Five removable ballast blocks of painted stainless steel, each 50 x 32 x 10 mm, hang under an anodised aluminium hull of 190 mm diameter, and this bed must smooth the flow round them, stop them turning, and keep them off the hull's skin. From its middle, the blocks lie in a row along the hull at 32.5 mm pitch, each screwed to its own stud of 8 mm diameter and 8 mm height, and two more such studs, tapped M4, stand at 92 mm to either end for the bed itself. A hole in each block's inner face, 9 mm wide and 6 mm deep before its 118° drill point, takes the end of its stud. The bed carries none of the blocks' weight, meets sea water at up to 2.3 m/s and decks at up to 45 °C, and is needed 25 times a year.

The bed is a fairing and a spacer, so a print is enough. At more than 200 mm long, warping is the main risk. I choose PETG, which stays flat at this length, and print it on its flat face so the side hollowed to the hull needs no support, though the pocket does.

One pocket, 51 x 163.5 mm and 10.8 mm deep, holds all five blocks. With 0.5 mm at each side, the long walls stop a block turning on its single screw. The blocks end 0.3 mm below the bed's outer face. Under them the floor is 1.2 mm thick at the middle of the hull and grows toward the flanks, and it keeps the steel off the hull's skin. The block studs come through 11 mm holes, so that the blocks can bear on the studs and not load the plastic. For the same reason the pocket is 0.8 mm deeper than a block is thick. In a pocket of just 10 mm, a block would lie on the floor while its drill point was still 0.3 mm off the stud's rim, and its screw would clamp the plastic. With the extra depth a block sinks those 0.3 mm, sits on its stud and stays 0.5 mm clear of the floor.

The outline is 62 x 209 mm with 20 mm corners and a 4 mm rounded edge for the flow. At each end a stud passes through with 0.5 mm of float, into a recess for a cushion and washer.

CAD program (build123d, mm):

```python
"""Ballast bed. Fairs the ballast blocks, keeps them from turning, and keeps them off the hull's skin.

Drawn upside down: the hull's axis is the Y axis, and Z points away from the hull, which is down on the vehicle.
"""

import math
from collections import namedtuple
from build123d import *

HULL_R = 95
STUD_D = 8
STUD_HEIGHT = 8
STUD_TOP = HULL_R + STUD_HEIGHT
FOOT_TOP = STUD_TOP + 4
FOOT_FLOAT, FOOT_WASHER, CUSHION, CUSHION_SQUEEZE = 0.5, (4.3, 15, 1.5), (8, 15, 2), 0.4
FOOT_SEAT, FOOT_RECESS_D = STUD_TOP - CUSHION[2] + CUSHION_SQUEEZE, FOOT_WASHER[1] + 2 * FOOT_FLOAT
BLOCKS = 5
BLOCK = (50, 32, 10)
BLOCK_PITCH = 32.5
BED = (62, 209)
BED_SCREWS = (-92, 92)
BLOCK_SCREWS = [BLOCK_PITCH * (k - (BLOCKS - 1) / 2) for k in range(BLOCKS)]
UP = (0, 0, 1)


def half_section(points, plane=Plane.XY):
    """A face to revolve, through (radius, length) points; a third number is the radius of the arc that ends there."""
    with BuildSketch(plane) as sketch:
        with BuildLine():
            for a, b in zip(points, points[1:] + points[:1]):
                RadiusArc(a[:2], b[:2], b[2]) if len(b) == 3 else Line(a[:2], b)
        make_face()
    return sketch.sketch


Bore = namedtuple("Bore", "at along d depth tap thread pitch sink ream flat", defaults=(0, 0, 0, 0, False, False))


def drill(bores):
    """Cuts drilled, countersunk and tapped holes in the piece being built."""
    for b in bores:
        r = b.d / 2
        if b.tap:
            mouth = [(b.tap / 2, 0), (b.tap / 2, b.thread), (r, b.thread)]
        else:
            mouth = [(b.sink / 2, 0), (r, b.sink / 2 - r)] if b.sink else [(r, 0)]
        tip = 0 if b.flat else r / math.tan(math.radians(59))
        plane = Plane(b.at, z_dir=b.along)
        outline = half_section([(0, 0), *mouth, (r, b.depth), (0, b.depth + tip)], Plane(b.at, plane.x_dir, -plane.y_dir))
        revolve(outline, Axis(b.at, b.along), mode=Mode.SUBTRACT)


def saddle():
    """Hollows the underside of the fitting being built to the hull's radius."""
    Cylinder(HULL_R, 500, rotation=(90, 0, 0), mode=Mode.SUBTRACT)


STUD_POCKET = Bore((0, 0, HULL_R - 1), UP, STUD_D + 0.6, STUD_HEIGHT + 1, sink=STUD_D + 4.6, flat=True)  # countersunk for the weld


def foot_holes(offsets):
    """In a plastic foot: a loose hole for each weld stud, and the recess for its cushion and washer."""
    return [hole for y in offsets for hole in (STUD_POCKET._replace(at=(0, y, HULL_R - 1), d=STUD_D + 2 * FOOT_FLOAT),
                                               Bore((0, y, FOOT_SEAT), UP, FOOT_RECESS_D, 20, flat=True))]


def block(size, at, corner=0, mode=Mode.ADD):
    """Adds or cuts a box that stands on the point at, with rounded upright corners."""
    with BuildSketch(Plane(at)) as sketch:
        RectangleRounded(*size[:2], corner) if corner else Rectangle(*size[:2])
    extrude(sketch.sketch, size[2], mode=mode)


def rod(d, length, at, along=UP, mode=Mode.ADD):
    """Adds or cuts a cylinder that starts at the point at."""
    with Locations(Plane(at, z_dir=along)):
        Cylinder(d / 2, length, align=(Align.CENTER, Align.CENTER, Align.MIN), mode=mode)


FOOT_BLANK = 18  # a foot's height before it is hollowed to the hull
POCKET_DEPTH = BLOCK[2] + 0.8  # a block sinks 0.3 before its drill point bears on the stud, and then clears the floor by 0.5
BED_FLOOR = FOOT_TOP - POCKET_DEPTH

with BuildPart() as piece:
    block((*BED, FOOT_BLANK), (0, 0, FOOT_TOP - FOOT_BLANK), 20)
    fillet(piece.edges().group_by(Axis.Z)[-1], 4)
    block((BLOCK[0] + 1, BLOCKS * BLOCK_PITCH + 1, POCKET_DEPTH), (0, 0, BED_FLOOR), mode=Mode.SUBTRACT)
    saddle()
    for y in BLOCK_SCREWS:
        rod(STUD_D + 3, FOOT_TOP, (0, y, 0), mode=Mode.SUBTRACT)
    drill(foot_holes(BED_SCREWS))

result = piece.part
```
